One pin per wing carries both the flap and the aileron of an unmanned aircraft. It is pushed in from the wing tip when the surfaces are in place, and must come out again for repair.

- Fixed hinges: plywood ribs 3 mm thick at 60, 360, 660, 990 and 1320 mm from the root, with 3.2 mm holes.
- The surfaces between them have reamed 3.05 mm holes in their end walls. Inside they are hollow, with a funnel ahead of each far hole.
- The hinge line is straight and swept 2.8° to the wing's span.
- The root rib's outer face, at 6 mm, stops the pin. A screwed-on tip plate at 1408 mm closes the other end.
- Behind the tip plate the pin passes the plywood tip rib, from 1402 to 1408 mm, by a 3.35 mm hole, and then a guide tube that leads to the hinge at 1320 mm.
- The flap's link can push with 160 N at 258 mm.
- Rain and dust reach the hinges.
- 60 pins a year.

One continuous rod through all five hinges keeps them in line by itself, and the root rib and tip plate hold it in without any fastener. Bright 304 bar, 3 mm in diameter, runs in the reamed holes as it comes and does not rust in the rain.

The rod is cut to about 1,403 mm. That is the distance between the two stops along the swept line, less 0.2 mm at each end, so it cannot be pinched when the tip plate goes on.

The inner end goes in first. It has a 1.2 mm chamfer, which leaves a point only 0.6 mm across. The rod crosses long hollow spaces and sags a little, so a blunt end would catch beside the next hole; the point slides down the funnel.

Of the link's 160 N, the hinge at 360 mm takes 160 × 198 / 300 = 106 N. Over 7.1 mm² that is 15 MPa in shear.

The outer end has an M2 thread 6 mm deep, and a 0.3 mm chamfer in place of a point. With the tip plate off, that end lies 0.2 mm inside the tip rib, where nothing could grip a smooth rod, and dust in the hinges can keep it from sliding out by its own weight. An M2 x 20 screw leaves 14 mm to pull by. The thread lies 80 mm beyond the last hinge, where the rod bears no load.

Put in the wrong way round, the rod would have its thread out of reach. So the fitter turns the screw in first and pushes the rod in by it, then takes the screw out, without which the tip plate doesn't go on.

The part in CadQuery (millimetres):

```python
"""Wing hinge rod. Pointed at its inner end, which goes in first, and tapped at its outer end, so that a screw can pull it out. x runs along the rod from its inner end, which lies 6.2 mm from the wing's root."""

import math
import cadquery as cq

PLY = 6
WING_SPAN = 1408
WING_ROWS = (0, 0, 266, 25, 16, 1), (WING_SPAN, 130, 316, 15.5, 9.5, 1)
HINGE_AT = 0.76
HINGE_D = 3
ROD_POINT = 1.2  # the chamfer that points the inner end
ROD_EDGE = 0.3  # the outer end's chamfer
PULL_D = 2
PULL_DEPTH = 6

WING_ROOT_RIB = (0, PLY)
WING_ROD = WING_ROOT_RIB[1] + 0.2, WING_SPAN - 0.2


def rod_length(rows, ends, share):
    """The hinge line's length in plan between two stations."""
    root, tip = (lead + share * (trail - lead) for _, lead, trail, *_ in rows)
    run = ends[1] - ends[0]
    return round(math.hypot(run, (tip - root) * run / WING_SPAN), 1)


length = rod_length(WING_ROWS, WING_ROD, HINGE_AT)

result = (
    cq.Workplane("YZ")
    .circle(HINGE_D / 2)
    .extrude(length)
    .faces("<X")
    .edges()
    .chamfer(ROD_POINT)
    .faces(">X")
    .edges()
    .chamfer(ROD_EDGE)
    .faces(">X")
    .workplane()
    .hole(PULL_D, PULL_DEPTH)  # M2, for the screw that pulls the rod out
)
```
